A pipette user must be able to shift the plunger's first stop by fingertip, up to four steps of 1 µL either way. One step is 0.063 mm of height and 6° of swing.

Heights are from the underside of the spindle nut.
- Frame, above: three pads at 120°, one of them at the front, each 14° wide, from 5.3 mm radius out to the frame's 13.6 mm bore. Their undersides follow a right-hand 3.8 mm lead and average height 0.
- Sprung cup, below: pushes up with 14 N on a rim 6.9 to 11.3 mm across. At the middle setting the rim must be at −3.5.
- Cage: an 11.8 mm bore, open at −2.6, can centre the part.
- Through the middle pass a 6.35 mm spindle and a 5.4 mm collar. The nut's flange, from 0 to +1, is 10 mm across.
- The part enters from behind, through an opening from −4.1 to +1. It is 13.8 mm wide at the axis and, with draft, 14.0 mm wide 5 mm behind it. The opening's sides can end the swing.
- Scale: nine upright notches at −8.5 on the frame's back, 9.2 mm from the axis. They are 90° V's, 0.44 mm deep. Each setting must click.
- Behind, keep within 12.6 mm of the axis.

Fingertip force is about 5 N. Steam at 121 °C. 40,000 a year.

A ring with three ramps turns the swing into height, and the cup's 14 N keeps it on the pads without play. PEEK slides well dry, stays springy after steam and can be moulded with the ramps and the pointer in one piece.

- **Ramps:** 3.8 mm lead, so 6° gives 3.8 × 6/360 = 0.063 mm. Each spans 66°: 48° of swing, the pad's 14° and 2° spare at each end. The pads carry 14 N on about 5.9 mm², or 2.4 MPa.
- **Ring:** 13.4 mm across, to turn in the 13.6 mm bore, with an 8 mm hole for spindle and collar. An 11.64 mm spigot below centres it in the cage.
- **Lever:** its two shoulders meet the opening's sides at ±24°, which is four steps. A 4 mm high rib at its end takes the fingertip.
- **Pointer:** a tongue 0.7 mm thick hangs from the lever down to the scale. Its rounded nib springs into the notches, so the same piece shows the setting and holds it.

CAD program (build123d, mm):

```python
"""Adjuster. The spindle nut's underside is at z = 44, and the back is toward +Y."""

import math
from build123d import *

LOW = (Align.CENTER, Align.CENTER, Align.MIN)
RUN = 0.16
LEAD = 0.635
STROKE = 20 * LEAD
TUBE_R = 9.2
BORE_R = 6.85
ROOF_Z = 45
NUT_TOP = 54
NUT_FLANGE_T = 1
NUT_L = NUT_TOP - ROOF_Z + NUT_FLANGE_T
SPINDLE_Z = NUT_TOP - NUT_L
COLLAR_H = 2
CUP_FLOOR = 1.2
CUP_H = 12.4
CUP_Z = SPINDLE_Z - COLLAR_H - STROKE - CUP_FLOOR
CAGE_BORE = 11.8
CAM_Z, CAM_SPIGOT, CAM_T, CAM_R, RAMP_R, RAMP_Z, RAMP_LEAD = CUP_Z + CUP_H, 1.3, 1.4, 6.7, 5.3, 44, 3.8
TICK, TICKS, SCALE_Z = 6, 4, 35.5


def polar(r, angle):
    return r * math.cos(math.radians(angle)), r * math.sin(math.radians(angle))


def half_section(*points):
    """A face in XZ through (radius, height) points, to revolve."""
    return Face(Wire.make_polygon([(r, 0, z) for r, z in points]))


def rounded(plane, w, h, radius):
    with BuildSketch(plane) as outline:
        RectangleRounded(w, h, radius)
    return outline.sketch


def front(y, z):
    """A plane across y that looks toward the front."""
    return Plane((0, y, z), x_dir=(1, 0, 0), z_dir=(0, -1, 0))


def ramps(half_angle, z):
    """Three sectors between a height and the adjuster's helix."""
    sections = []
    for k in range(-3, 4):
        angle = half_angle * k / 3
        rise = RAMP_Z + RAMP_LEAD * angle / 360
        sections.append(half_section((RAMP_R, z), (BORE_R + 0.3, z), (BORE_R + 0.3, rise), (RAMP_R, rise)).rotate(Axis.Z, angle).outer_wire())
    return [Solid.make_loft(sections).rotate(Axis.Z, angle) for angle in (30, 150, 270)]


lever, stop_r = CAM_Z + CAM_SPIGOT, TUBE_R - 0.6
shoulder = math.degrees(math.asin((BORE_R + 0.15) / stop_r)) - TICKS * TICK
with BuildPart() as adjuster:
    add(ramps(TICKS * TICK + 9, lever + 1))
    Cylinder(CAM_R - 0.05, ROOF_Z, align=LOW, mode=Mode.INTERSECT)
    revolve(half_section((4, CAM_Z), (5.5, CAM_Z), ((CAGE_BORE - RUN) / 2, CAM_Z + 0.3), ((CAGE_BORE - RUN) / 2, lever), (CAM_R, lever), (CAM_R, lever + CAM_T), (4, lever + CAM_T)), Axis.Z)
    with BuildSketch(Plane.XY.offset(lever)):  # lever, with two shoulders that meet the frame
        Polygon((0, 5), polar(6, 90 - shoulder), polar(stop_r, 90 - shoulder), (1.8, TUBE_R + 1), (0.7, TUBE_R + 1.7), (0.5, TUBE_R + 2.95), (0, TUBE_R + 2.95), align=None)
        mirror(about=Plane.YZ)
    extrude(amount=CAM_T)
    extrude(rounded(Plane((0, TUBE_R + 1.95, lever + CAM_T / 2)), 1.5, 2, 0.4), 2, both=True)  # rib for a fingertip
    with BuildSketch(front(TUBE_R + 0.2, 0)):  # springy pointer
        Polygon((-1.4, lever), (-1.1, SCALE_Z + 0.5), (-0.5, SCALE_Z - 0.5), (0.5, SCALE_Z - 0.5), (1.1, SCALE_Z + 0.5), (1.4, lever), align=None)
    extrude(amount=-0.7)
    with BuildSketch(Plane((0, TUBE_R + 0.25, SCALE_Z))):  # its nib, drawn 0.1 into the tick
        SlotOverall(1.2, 0.9, 90)
    extrude(amount=0.5, both=True)

result = adjuster.part
```
